- Job: the lower jaw of a plier stapler, swinging on a rear hinge. Datum: hinge axis, x forward, z up.
- Hinge pin: 4 mm. Between the arm's sides lie the magazine, 15 mm wide, and a 0.8 mm washer each side. Cover (21.6 mm inside) and handle (21.8 mm) pass outside.
- Roller: 9 by 16 mm, on a 4 mm pin at x 73, z −15.5, whose end in the +y wall is stepped to 2.4 mm and riveted. A shoe 13.2 mm wide and 16.5 mm long lifts it from below, and sweeps the arm's floor from x 56 to 87.
- Anvil plate: 20 by 1.5 mm, x 129 to 162.5, top at z −10, with side notches 6.4 mm long at x 136. Its 5 mm post stands level at x 147.5, z −16.9; the post's 2.4 mm end is riveted through the floor.
- Leaf spring: 12.6 mm wide, 3 mm rivet at x 136.
- Guide studs: 1.6 mm shanks at x 64, z −3.5; heads 1.3 mm high, ending 0.2 mm off the magazine.
- Handle lobes stop against it at x 93, z −8.
- Load: 930 N at the roller, 420 N at x 155.
- 100,000 a year, indoors.

I press the arm from 1.5 mm S355 as a channel open upward, 20 mm wide, then trim, pierce, tumble and paint it.

Bending is greatest near the roller and fades towards the tip. The floor therefore drops to a knee at z −25 and rises 6° forward. The shoe needs a window of 35 by 14 mm in that floor. At its front end the walls alone carry 420 × 66 = 28 N·m at 280 MPa, below the yield of 355.

The front rims carry the anvil, and two raised keys fill its notches. A level pad in the sloping floor seats the post.

Shallow beads, 0.5 mm outward, give each stud head a seat 9 mm from the centre, so its 1.3 mm height ends 0.2 mm off the magazine. The beads also centre the cover. They run out at the rim so that the punch can withdraw.

Two ledges turned out to 27 mm overall catch the handle's lobes. Behind them the walls rise to the hinge under the cover.

CAD program (CadQuery, mm):

```python
"""Anvil arm."""

from math import radians, tan
import cadquery as cq

PLAY = 0.2
GAP = 0.3
PROUD = 0.1  # the trimming die leaves the pressed rims so much over their outline: seats and stops allow for it
HINGE_D = 4
AXLE_D = 4
AXLE_TENON = 2.4
STUD_D = 1.6
RIVET_D = 3
ANVIL_RIVET_D = 2.4
COLLAR_D = 5
COVER_W = 24
FRONT_X = 124.5
FRONT_Z = 8.5
MAG_BOTTOM = -10
ARM_T, ARM_R, ARM_W, ARM_TIP = 1.5, 3.5, 20, 162.5
KNEE_X, KNEE_Z, KNEE_R, HEEL_SLOPE, JAW_SLOPE = 91.5, -25, 25, 8, 6
ARM_EAR = [(73, 8.5, 2), (-5.5, 5, 4.5), (-5.5, -4, 5), (8, -27, 0)]  # its top, under the cover
THROAT_X, THROAT_R = 89.5, 3  # from here the rim rises to the ear, behind the handle's cheeks
STOP_Z, STOP_L, STOP_W, STOP_R = -7.5, 6, 27, 1.5  # two stops are turned out under the handle's cheeks
ROLLER_X = 73
ROLLER_Z = -15.5
WINDOW_X, WINDOW_L, WINDOW_W, WINDOW_R = 71, 35, 14, 2  # the shoe passes through the arm's floor
BEAD_W, BEAD_H, BEAD_SLOPE = 4, 0.5, 30  # raised, not sunk, so that it leaves the punch
STUD_X, STUD_Z = 64, -3.5
REAR_BEAD = (12, 0)  # centres the cover
ANVIL_T = 1.5
ANVIL_RIVET_X = 147.5
KEY_X = 136
KEY_L = 6
KEY_H = 1.2
PAD_Z = -18.4  # a level pad in the floor, for the anvil's rivet
HANDLE_T = 1.6
LOBE_X = -41.5
LOBE_Z = -22.5
LEAF_RIVET_X = 136
JAW_ANGLE = 4
COVER_ANGLE = 4.8
HANDLE_ANGLE = 15.5


def slope(angle):
    return tan(radians(angle))


def turned(angle, x=0, z=0):
    """A frame at x, z, turned about the Y axis."""
    return cq.Location((x, 0, z), (0, 1, 0), angle)


def arm_floor(x):
    return KNEE_Z + abs(x - KNEE_X) * slope(JAW_SLOPE if x > KNEE_X else HEEL_SLOPE)


COVER = turned(-COVER_ANGLE)
ARM = turned(JAW_ANGLE)
HANDLE = COVER * turned(-HANDLE_ANGLE, FRONT_X, FRONT_Z)
LEAF_SEAT = turned(-JAW_SLOPE, LEAF_RIVET_X, arm_floor(LEAF_RIVET_X)) * cq.Location((0, 0, ARM_T))
CHEEK_W = COVER_W + 2 * (GAP + HANDLE_T)
SEAT_Z = MAG_BOTTOM - ANVIL_T - PROUD  # as trimmed, the arm's rims carry the anvil with no gap
STOP_X = (ARM.inverse * HANDLE * cq.Location((LOBE_X, 0, LOBE_Z))).toTuple()[0][0] + 2 * PROUD
ARM_BACK = [(-10, arm_floor(-10)), (KNEE_X, KNEE_Z), (168, arm_floor(168))]
ARM_SIDE = [*ARM_EAR, (ARM_TIP, -27, 0), (ARM_TIP, SEAT_Z, 0.8),
            (KEY_X + KEY_L / 2, SEAT_Z, 0), (KEY_X + KEY_L / 2, SEAT_Z + KEY_H, 0.6),
            (KEY_X - KEY_L / 2, SEAT_Z + KEY_H, 0.6), (KEY_X - KEY_L / 2, SEAT_Z, 0),
            (STOP_X + STOP_L, SEAT_Z, 2), (STOP_X + STOP_L, 0, 0), (STOP_X, 0, 0), (STOP_X, SEAT_Z, 2),
            (THROAT_X, SEAT_Z, THROAT_R)]


def rounded(corners):
    """A polygon with rounded corners."""
    points = [corner[:2] for corner in corners]
    sketch = cq.Sketch().polygon(points + points[:1])
    for u, v, radius in corners:
        if radius:
            sketch = sketch.reset().vertices(cq.selectors.NearestToPointSelector((u, v, 0))).fillet(radius)
    return sketch.reset()


def symmetric(half):
    """A cross section, from the corners of one side."""
    return rounded(half + [(-y, z, radius) for y, z, radius in reversed(half)])


def trough(mouth, inset):
    """The solid form of a pressed channel with a curved back, inset from its outer face."""
    wall = ARM_W / 2 - inset
    outline = (
        cq.Workplane("XZ", origin=(0, wall, 0))
        .polyline([*ARM_BACK, (ARM_BACK[-1][0], mouth), (ARM_BACK[0][0], mouth)])
        .close()
    )
    if inset:
        outline = outline.offset2D(-inset)
    return (
        outline.extrude(2 * wall)
        .edges("<Z").fillet(KNEE_R - inset)
        .edges("not (|Y or |Z)").filter(lambda edge: edge.Center().z < 0).fillet(ARM_R - inset)
    )


def cross_holes(x, z, near, far):
    """Holes for a pin's shank in the near wall and for its end in the far one."""
    shank = cq.Workplane("XZ", origin=(x, 0, z)).circle((near + PLAY) / 2).extrude(CHEEK_W)
    end = cq.Workplane("XZ", origin=(x, 0, z)).circle((far + PLAY) / 2).extrude(-CHEEK_W)
    return shank.union(end)


def arm_form(inset):
    crest, pad = BEAD_W - 2 * inset * slope(BEAD_SLOPE / 2), COLLAR_D / 2 + inset * slope(BEAD_SLOPE / 2)
    wall, ledge = ARM_W / 2 - inset, STOP_Z - ARM_T + inset
    foot = crest + 2 * BEAD_H / slope(BEAD_SLOPE)
    form = trough(15, inset)
    for x, z in ((STUD_X, STUD_Z), REAR_BEAD):  # the beads run out at the rim
        length = 2 * (10 - z)
        for side in (1, -1):
            bead = (
                cq.Workplane("XZ", origin=(x, -side * wall, 10))
                .slot2D(length + foot, foot, 90)
                .workplane(offset=side * BEAD_H)
                .slot2D(length + crest, crest, 90)
                .loft(ruled=True)
            )
            form = form.union(bead)
    # ledges that are trimmed to the stops
    reach = STOP_L / 2 + ARM_T + GAP - inset
    ledges = (
        cq.Workplane("YZ", origin=(STOP_X + STOP_L / 2 - reach, 0, 0))
        .placeSketch(symmetric([(wall, ledge - 5, 0), (wall, ledge, STOP_R + inset),
                                (wall + 8, ledge, 0), (wall + 8, 14, 0)]))
        .extrude(2 * reach)
    )
    rivet_pad = cq.Solid.makeCone(pad + 2 / slope(BEAD_SLOPE), pad, 2,
                                  cq.Vector(ANVIL_RIVET_X, 0, PAD_Z + inset - 2), cq.Vector(0, 0, 1))
    return form.union(ledges).cut(cq.Workplane(obj=rivet_pad))


side_outline = cq.Workplane("XZ", origin=(0, STOP_W / 2, 0)).placeSketch(rounded(ARM_SIDE)).extrude(STOP_W)
window = (
    cq.Workplane("XY", origin=(WINDOW_X, 0, KNEE_Z))
    .box(WINDOW_L, WINDOW_W, -KNEE_Z, centered=(True, True, False))
    .edges("|Z").fillet(WINDOW_R)
)
leaf_hole = cq.Workplane(cq.Plane(LEAF_SEAT)).circle((RIVET_D + PLAY) / 2).extrude(2 * ARM_T, both=True)
anvil_hole = cq.Workplane("XY", origin=(ANVIL_RIVET_X, 0, 0)).circle((ANVIL_RIVET_D + PLAY) / 2).extrude(KNEE_Z)

result = (
    arm_form(0)
    .cut(arm_form(ARM_T))
    .intersect(side_outline)
    .cut(cross_holes(0, 0, HINGE_D, HINGE_D))
    .cut(cross_holes(STUD_X, STUD_Z, STUD_D, STUD_D))
    .cut(cross_holes(ROLLER_X, ROLLER_Z, AXLE_D, AXLE_TENON))
    .cut(window)
    .cut(leaf_hole)
    .cut(anvil_hole)
)
```
